This rod pushes a robot's platform with 630 N and also turns the tool that hangs from it. The drive gives up to 5.5 Nm; with the strut 33 degrees out of line, its universal joints raise that to 6.6 Nm in the rod. A 10 mm spline shaft must slide inside it. Heights are from its lower end.

Below, it stands on the floor of a universal joint's clamp hub, 15 mm bore and 13 mm deep, with an M4 screw across at 7.5. Above, it enters a sleeve with a 15 mm socket, whose mouth is at 359 and whose floor is 14.5 mm further in; two opposed screws with 2.5 mm dog points, 1 mm long, hold it at 369. A 6902 bearing (15 x 28 x 7) lies against the sleeve's mouth and brings in 471 N of the thrust. It sits in a piston under air at 5 bar, which also gets past the spline shaft into the rod and must not leak out below. Between them the rod slides and turns in a 15 mm bush and wiper. Both screw directions must lie in one plane, to keep the drive's joints in phase. The whole strut is up to 790 mm long, hinged at both ends. 25 a year.

The spline shaft inside calls for a tube, and the wiper for a smooth surface that does not rust: 304 stainless, 15 mm outside and 12 mm inside, which leaves 1 mm around the shaft. Taken as a strut over the full 790 mm, this section buckles at about 4.5 kN, seven times the thrust. A plug, 11.8 mm in diameter, 24 mm long and cross-drilled for the clamp's screw, is bonded into the lower end; it keeps the air in and backs the wall under the clamp.

The rod is 373 mm long and stops 0.5 mm short of the sleeve's floor. A circlip groove, 14.3 mm in diameter, lies just under the bearing; 471 N on its shoulder is about 30 MPa.

The lower end has a 4.1 mm cross hole, the upper one 2.5 mm. If the dog points alone carried 6.6 Nm, they would press on the wall with about 190 MPa, so I also bond the rod into the sleeve, which seals that end too. Both holes are drilled in one jig, which puts them in one plane. The outside is ground.

CAD program (build123d, mm):

```python
"""Piston rod."""

from collections import namedtuple
from build123d import *

Bore = namedtuple("Bore", "kind at along d depth through", defaults=(False,))  # kind: drill, sunk, flat, ream or tap
SOUTH = (0, -1, 0)
G18, G14 = 9.73, 13.16  # ISO 228 G1/8 and G1/4
PITCH = {3: 0.5, 4: 0.7, 5: 0.8, 6: 1, 8: 1.25, G18: 0.907, 10: 1.5, 12: 1.75, G14: 1.337}  # ISO 261 coarse
TAP_DRILL = {3: 2.5, 4: 3.3, 5: 4.2, 6: 5, 8: 6.8, G18: 8.8, 10: 8.5, 12: 10.2}
TAP_RUNOUT, REAM_RUNOUT = 3, 1  # pitches past the tap; mm past the reamer
LEAD_IN, MOUTH = 0.5, 0.3  # chamfers on seats and spigots, and on reamed holes
SEAT = 0.01


def ream_drill(d):
    return round(d - (0.2 if d <= 13 else 0.5), 1)


SPINE_SHORTEST = 490
YOKE_FLOOR = 15
YOKE_PIN = 4
YOKE_PIN_Z = 22.5
BARREL_TOP = -88
ROD_D = 15
SPIGOT_LENGTH = 19
HEAD_END = BARREL_TOP - SPIGOT_LENGTH
Bearing = namedtuple("Bearing", "bore d w")
SLEEVE_LENGTH = 61.5
ROD_SEAT = -47.5
ROD_SCREW_Z = -51.5
DOG_D = 2.5
SWIVEL_BEARING, SWIVEL_Z = Bearing(ROD_D, 28, 7), -6  # 6902: the rod turns in the piston, which only slides
CUSHION_T = 3
PISTON_HOME = HEAD_END - CUSHION_T
SLEEVE_TOP = SWIVEL_Z + SLEEVE_LENGTH
ROD_BORE = 12
ROD_GROOVE = 14.3
ROD_GROOVE_W = 1.1
ROD_LENGTH = SPINE_SHORTEST + PISTON_HOME + SLEEVE_TOP + ROD_SEAT - YOKE_FLOOR
ROD_CLIP_Z = ROD_LENGTH - SLEEVE_LENGTH - ROD_SEAT - SWIVEL_BEARING.w
ROD_HOLES = [Bore("drill", (0, ROD_D / 2, z), SOUTH, d, ROD_D, True) for z, d in ((YOKE_PIN_Z - YOKE_FLOOR, YOKE_PIN + 0.1), (ROD_LENGTH + ROD_SCREW_Z - ROD_SEAT, DOG_D))]


def turned(profile):
    """Revolves (radius, z) points about Z."""
    with BuildSketch(Plane.XZ) as section:
        Polygon(*profile, align=None)
    revolve(section.sketch, Axis.Z)


def peg(d, at, along, length, mode=Mode.ADD):
    with Locations(Plane(at, z_dir=along)):
        Cylinder(d / 2, length, align=(Align.CENTER, Align.CENTER, Align.MIN), mode=mode)


def mouth(d, at, along, size):
    with Locations(Plane(at, z_dir=along)):
        Cone(d / 2 + size, d / 2, size, align=(Align.CENTER, Align.CENTER, Align.MIN), mode=Mode.SUBTRACT)


def drilled(holes):
    for h in holes:
        peg(h.d, h.at, h.along, h.depth, Mode.SUBTRACT)
        if h.kind == "tap" and not h.through:
            peg(TAP_DRILL[h.d], h.at, h.along, h.depth + TAP_RUNOUT * PITCH[h.d], Mode.SUBTRACT)
        if h.kind == "ream" and not h.through:
            peg(ream_drill(h.d) if h.d > 6 else h.d, h.at, h.along, h.depth + REAM_RUNOUT, Mode.SUBTRACT)
        if h.kind in ("ream", "sunk"):
            mouth(h.d, h.at, h.along, MOUTH if h.kind == "ream" else LEAD_IN)


def pin_profile(d, z0, z1, lead=LEAD_IN):
    return [(0, z0), (d / 2 - lead, z0), (d / 2, z0 + lead), (d / 2, z1 - lead), (d / 2 - lead, z1), (0, z1)]


def groove(outer, root, top, width):
    return [(outer / 2, top), (root / 2, top), (root / 2, top - width), (outer / 2, top - width)]


ROD_GROUND = ROD_D - SEAT
_rod = pin_profile(ROD_GROUND, 0, ROD_LENGTH)[1:-1]
ROD_PROFILE = [(ROD_BORE / 2 + MOUTH, 0), *_rod[:2], *groove(ROD_GROUND, ROD_GROOVE, ROD_CLIP_Z, ROD_GROOVE_W)[::-1], *_rod[2:], (ROD_BORE / 2 + MOUTH, ROD_LENGTH), (ROD_BORE / 2, ROD_LENGTH - MOUTH), (ROD_BORE / 2, MOUTH)]

with BuildPart() as part:
    turned(ROD_PROFILE)
    drilled(ROD_HOLES)

result = part.part
```
